A wheel axle of an outdoor robot runs in two sealed 6205 ball bearings inside a housing with a 52 mm bore. Measured from the housing's shoulder, the outer rings lie at 0 to 15 mm and 46 to 61 mm, and a circlip closes the stack at 61 mm. We need the part that keeps the two outer rings apart. The inner rings are already held 31 mm apart by a spacer of 32 mm outside diameter, which turns with the axle. When the robot turns on the spot, a wheel can push sideways with about 550 N, in either direction. 160 are needed a year.

The length matters most. The inner rings stand 31 mm apart, so this ring must be 31 mm long too; a difference would press the balls sideways against their tracks or leave the outer rings loose.

A plain sleeve does the job, turned from mild steel tube and faced to length. Its outside is 51 mm, which leaves 0.5 mm all round in the 52 mm bore, so it drops in and needs no fit. The inside is 46 mm. That keeps 7 mm of radial room to the turning spacer, and the sleeve bears near the rim of the outer rings, away from the bearings' seals.

The wall is 2.5 mm and its section 381 mm², so 550 N gives only 1.4 MPa. Strength would allow less, but a thinner ring would be harder to chuck and face square.

The model, in CadQuery:

```python
"""Outer sleeve. Its end at z = 0 lies 15 mm from the housing's shoulder; the bearings' places, 194 and 240, are measured from the middle of the robot."""

import cadquery as cq

BEARINGS = {"6805": (25, 37, 7, 28.8), "6802": (15, 24, 5, 17.9), "6704": (20, 27, 4, 23), "6700": (10, 15, 4, 12.2), "6205": (25, 52, 15, 33.6)}
INNER_BEARING = 194
OUTER_BEARING = 240
AXLE_BEARING = BEARINGS["6205"][2]
BEARING_SPAN = OUTER_BEARING - INNER_BEARING - AXLE_BEARING
r = 25.5
wall = 2.5
length = BEARING_SPAN

result = cq.Workplane("XY").circle(r).circle(r - wall).extrude(length)
```
